Between a robot's upper arm and its forearm, this housing holds the elbow drive. Origin in the middle of the elbow axis; x along it, outward; z up the arm, in mm.

- Drive: body 60, front face at x −22 looking inward, cover's rim to x 24; bearing 41 standing 2 proud; six M3 on a 50 circle. It goes in from outside with its cable plugged in.
- The output's hub, 34 across, needs a grease seal.
- Upper arm: a spigot of 50 reaches down to z 44, with three M4 threads at z 50, one of them outward. It is hollow, 40 inside, and a notch 14 wide in its inner side, open at its lower end, reaches up to z 61 for the cable.
- A collar turns above z 66.
- The cable, 4 thick with a 13 × 5.6 plug, enters on the inner side at z 54.
- The forearm's fork turns round the drive: cheeks from x ±29, hollow of radius 34.
- Torque 12 N m about either axis; dust; falls.
- Make 1,000 a year.

Two round bodies cross here, so I mill the housing from solid 7075: a barrel of 66 mm along the elbow axis and a neck that widens upward to 61, blended with a 6 mm radius.

The barrel is 56 mm long and clears the fork by 1 mm all round. Its bore leaves 2.8 mm of wall. At the inner end a 6 mm flange centres the bearing, sinks the screw heads and has a rebate for the seal. The outer end stays open, and its bore also centres the drive's cover.

The neck slides over the upper arm's spigot for 21 mm. Three countersunk M4 screws hold it there, with no heads standing out.

The cable needs a way that doesn't trap the drive. A 14 mm hole lets the plug through the neck, and a 9 mm groove, open at the barrel's outer end, leads on to the drive. The drive thus slides in and out with its cable on.

The model, in CadQuery:

```python
"""Elbow housing. A barrel round the elbow drive, blended into a hollow neck."""

import math
import cadquery as cq

UPPER_ARM = 166
LEAD_IN = 0.4
ROOM = 0.4  # round a drive in its sleeve, on the diameter
CLEARANCE = {3: 3.4, 4: 4.5}
COUNTERBORE = {3: 6}
SUNK = {4: (8.96, 2.48, 2.5)}  # ISO 10642 heads: across, high, key

# the small drive
OUTSIDE = 60
ROLLER = (30, 41, 5)  # crossed roller bearing: bore, outside, width
PROUD = 2  # that bearing stands out of the housing, as the pilot for the link
SEAT = 6  # thickness of the link's flange
SEAT_SCREWS = (6, 50, 3)  # count, circle, thread

X_REBATE = (1.6, 2.2)
BARREL_R = 33
COLLAR_END = -100
ELBOW_HALF, ELBOW_NECK_D, ELBOW_SPIGOT_D, ELBOW_SCREW_Z = 28, 61, 50, 50
ELBOW_WAY = cq.Plane((27, 0, 27.5), (-math.sqrt(3), 0, -1), (1, 0, -math.sqrt(3)))
ARM_WAY, ARM_WAY_Z = 14, 54  # the elbow's plug passes it
ELBOW_SCREWS = (0, 120, 240)

top, neck = UPPER_ARM + COLLAR_END - 1, ELBOW_NECK_D / 2

# barrel and neck
body = cq.Workplane(cq.Plane((0, 0, 0), (0, 0, -1), (1, 0, 0))).cylinder(120, BARREL_R)
body = body.union(
    cq.Workplane("XZ")
    .polyline([(0, 0), (neck - 3, 0), (neck, top), (0, top)])
    .close()
    .revolve(360, (0, 0), (0, 1))
)
body = body.edges("%BSPLINE").fillet(6)

# flat ends: a round top with tangent flanks down to a wide foot
end_r, foot = BARREL_R + 7, 50
span = foot**2 + end_r**2
flank_y = 2 * end_r**2 * foot / span
flank_z = end_r * (foot**2 - end_r**2) / span
for way in (-1, 1):
    body = body.cut(
        cq.Workplane("YZ", origin=(way * ELBOW_HALF, 0, 0))
        .moveTo(-flank_y, flank_z)
        .lineTo(-foot, -end_r)
        .lineTo(foot, -end_r)
        .lineTo(flank_y, flank_z)
        .tangentArcPoint((-flank_y, flank_z), relative=False)
        .close()
        .extrude(way * (70 - ELBOW_HALF))
    )

# Centres the drive and holds its output bearing in; before an open bearing it has the rebate for a seal.
seat_x = SEAT - ELBOW_HALF
pilot, rebate, lip = ROLLER[1] / 2, ROLLER[0] / 2 + 2 + X_REBATE[0], ROLLER[0] / 2 + 2.3
floor = PROUD + X_REBATE[1]
body = body.cut(
    cq.Workplane(cq.Plane((seat_x, 0, 0), (0, 0, 1), (0, -1, 0)))
    .polyline([
        (0, 0),
        (pilot + LEAD_IN, 0),
        (pilot, LEAD_IN),
        (pilot, PROUD),
        (rebate, PROUD),
        (rebate, floor),
        (lip, floor),
        (lip, SEAT),
        (0, SEAT),
    ])
    .close()
    .revolve(360, (0, 0), (0, 1))
)

# the drive's sunk screws
count, circle, thread = SEAT_SCREWS
flange = cq.Workplane(cq.Plane((-ELBOW_HALF, 0, 0), (0, 0, 1), (-1, 0, 0)))
body = (
    body.copyWorkplane(flange)
    .polarArray(circle / 2, 180 / count, 360, count)
    .cboreHole(CLEARANCE[thread], COUNTERBORE[thread], thread, SEAT)
)

# the sleeve's bore and its lead-in
barrel = (OUTSIDE + ROOM) / 2
body = body.cut(
    cq.Workplane(cq.Plane((seat_x, 0, 0), (0, 0, 1), (-1, 0, 0)))
    .circle(barrel)
    .extrude(-70)
)
body = body.cut(
    cq.Workplane("XY")
    .polyline([
        (ELBOW_HALF, 0),
        (ELBOW_HALF, barrel + LEAD_IN),
        (ELBOW_HALF - LEAD_IN, barrel),
        (ELBOW_HALF - LEAD_IN, 0),
    ])
    .close()
    .revolve(360, (0, 0), (1, 0))
)

# the neck's bore
bore = ELBOW_SPIGOT_D / 2
body = body.cut(
    cq.Workplane("XZ")
    .polyline([
        (0, top),
        (bore + LEAD_IN, top),
        (bore, top - LEAD_IN),
        (bore, ELBOW_SCREW_Z - 6),
        (bore - 5, ELBOW_SCREW_Z - 6),
        (bore - 5, 20),
        (0, 20),
    ])
    .close()
    .revolve(360, (0, 0), (0, 1))
)

# an open groove for the cable: the drive slides in and out plugged
body = body.cut(cq.Workplane(ELBOW_WAY).workplane(offset=-24).circle(9 / 2).extrude(25))

# countersunk screws round the neck
r, hole = SUNK[4][0] / 2, CLEARANCE[4] / 2
screw = (
    cq.Workplane("XZ", origin=(neck - 1, 0, ELBOW_SCREW_Z))
    .polyline([(1, 0), (1, r + 1), (hole - r, hole), (-6, hole), (-6, 0)])
    .close()
    .revolve(360, (0, 0), (1, 0))
)
for angle in ELBOW_SCREWS:
    body = body.cut(screw.rotate((0, 0, 0), (0, 0, 1), angle))

# the cable comes in on the inner side
body = body.cut(
    cq.Workplane(cq.Plane((-neck, 0, ARM_WAY_Z), (0, 0, 1), (-1, 0, 0)))
    .workplane(offset=-8)
    .circle(ARM_WAY / 2)
    .extrude(9)
)

result = body
```
